This is the fixed toothed ring of a strain wave gearhead, 1,500 a year. A cup with 100 teeth, 28.7 mm over the tips when round, is lifted into it by 0.27 mm at two opposite places; the pair must give 50:1 without backlash. From the floor of its seat, the aluminium housing grips at 39 mm (JS6) for 2.2 mm, then opens to 39.2, and from 4.2 up to the motor face at 5 to an O-ring's groove, 41.6 mm across. Four M2 threads lie at 45° on a 35 mm circle, and two 2 mm pins at 0° on that circle stand 2.5 mm out of the floor. The motor's adaptor seats on the housing's face and centres on a 35 h6 spigot, 2 mm high, which belongs to this part. Peak reaction is 8.5 N m.

For 50:1 against 100 teeth the ring needs 102. It is turned from 42CrMo4 bar as sold, at about 30 HRC, so the teeth can be broached without later hardening. Seat and spigot are then ground true to them.

Tips at 28.64 mm give 0.30 mm of engagement, and roots at 29.45 leave 0.1 mm below the cup's tips. Flanks stand at 18°, with 0.03 mm of tip relief so that entering teeth don't strike.

The outside is 39.02 mm, a light press that centres the ring. Its shoulder lies 0.1 mm under the motor face, so the adaptor seats on the housing. Screw heads sink into four notches with floors at 2.8 mm, which interrupt the spigot. Four M2 screws hold 4 × 1.5 kN × 0.12 × 17.5 mm = 12.6 N m by friction.

CAD program (build123d, mm):

```python
"""Circular spline."""

from math import radians, tan
from build123d import *

PITCH = {2: 0.4, 2.5: 0.45, 3: 0.5, 4: 0.7}
CLEARANCE = {2: 2.2, 2.5: 2.7, 4: 4.5}
DRILL_POINT = 140
PIN_D, PINS = 2, 2  # ISO 8752 spring pins, 2.3 when free, in drilled holes; a pair to each joint
EDGE = 0.3  # lead-in chamfers
BREAK = 0.2  # broken edges
OUTPUT_TURN = -21
MODULE = 0.3
CUP_TEETH, RING_TEETH = 100, 102
RING_GAUGE_D, RING_SPACE, RING_FLANK_ANGLE = 29, 0.27, 18  # a tooth space's width on that circle
TIP_RELIEF_D, TIP_RELIEF = 28.9, 0.03
WAVE_TURN = OUTPUT_TURN - 19 * 360 / CUP_TEETH  # the oval points at a tooth of the cup
RING_D, RING_T = 39, 5
RING_PRESS = 0.02
RING_SUNK = 0.1  # its shoulder lies under the motor face, so that the adaptor seats on the housing
RING_TIP_D, RING_ROOT_D, RING_BAND = 28.64, 29.45, 4.5
SPIGOT_D, SPIGOT_BORE, SPIGOT_L = 35, 32, 2  # h6, centres the motor's adaptor
RING_CIRCLE, RING_SCREWS, RING_ANGLE = 35, 4, 45
RING_M = 2
RING_SEAT, RING_NOTCH_W = 2.8, 4.2  # the screws' heads lie in notches, under the motor face
RING_PIN_ROOM = 3


def point_length(d):
    return d / 2 / tan(radians(DRILL_POINT / 2))


def tap_drill(m):
    return round(m - PITCH[m], 2)


def near(vertices, *points):
    """The corners of a section that lie at these points."""
    return [vertices.sort_by_distance((*p, 0))[0] for p in points]


def blind_hole(d, depth, core_depth=None):
    """A hole along +z, with its countersink and drill point. A tapped one has a core hole that goes deeper."""
    core = tap_drill(d) if core_depth else d
    beyond = [(core / 2, depth), (core / 2, core_depth)] if core_depth else []
    with BuildPart() as hole:
        with BuildSketch(Plane.XZ):
            Polygon((0, 0), (d / 2 + BREAK, 0), (d / 2, BREAK), (d / 2, depth), *beyond,
                    (0, (core_depth or depth) + point_length(core)), align=None)
        revolve(axis=Axis.Z)
    return hole.part


def mirrored(points):
    return [(x, -y) for x, y in reversed(points)]


def ring_flank(x):
    """The point of a ring tooth's flank at this distance along the middle of the space."""
    relieved = max(TIP_RELIEF_D - 2 * x, 0) / (TIP_RELIEF_D - RING_TIP_D)
    return x, RING_SPACE / 2 + (RING_GAUGE_D / 2 - x) * tan(radians(RING_FLANK_ANGLE)) + TIP_RELIEF * relieved ** 2


def ring_space():
    """Section of the space between two teeth of the ring, about the x axis."""
    relief = [ring_flank(d / 2) for d in (RING_TIP_D - MODULE / 10, (RING_TIP_D + TIP_RELIEF_D) / 2, TIP_RELIEF_D)]
    root = ring_flank(RING_ROOT_D / 2 - MODULE / 10)
    with BuildSketch() as space:
        with BuildLine():
            ThreePointArc(*relief)
            Line(relief[-1], root)
            mirror(about=Plane.XZ)
            ThreePointArc(root, (RING_ROOT_D / 2, 0), *mirrored([root]))
            Line(relief[0], *mirrored(relief[:1]))
        make_face()
    return space.sketch


outside, shoulder, end = (RING_D + RING_PRESS) / 2, RING_T - RING_SUNK, RING_T + SPIGOT_L
space = ring_space()
with BuildPart() as ring:
    with BuildSketch(Plane.XZ) as section:
        Polygon((RING_TIP_D / 2, 0), (outside, 0), (outside, shoulder), (SPIGOT_D / 2, shoulder), (SPIGOT_D / 2, end),
                (SPIGOT_BORE / 2, end), (SPIGOT_BORE / 2, RING_BAND), (RING_TIP_D / 2, RING_BAND), align=None)
        chamfer(near(section.vertices(), (RING_TIP_D / 2, 0), (outside, 0), (SPIGOT_D / 2, end), (SPIGOT_BORE / 2, end)), EDGE)
        chamfer(near(section.vertices(), (outside, shoulder)), BREAK)
    revolve(axis=Axis.Z)
    with BuildSketch(Plane.XY.offset(RING_SEAT)):
        with PolarLocations(RING_CIRCLE / 2 + RING_NOTCH_W / 2, RING_SCREWS, RING_ANGLE):
            SlotCenterToCenter(RING_NOTCH_W, RING_NOTCH_W)
    extrude(amount=end, mode=Mode.SUBTRACT)
    with PolarLocations(RING_CIRCLE / 2, RING_SCREWS, RING_ANGLE):
        Hole(CLEARANCE[RING_M] / 2)
    with PolarLocations(RING_CIRCLE / 2, PINS):
        add(blind_hole(PIN_D, RING_PIN_ROOM), mode=Mode.SUBTRACT)
    with BuildSketch():
        with PolarLocations(0, RING_TEETH, WAVE_TURN):
            add(space)
    extrude(amount=RING_BAND, mode=Mode.SUBTRACT)

result = ring.part
```
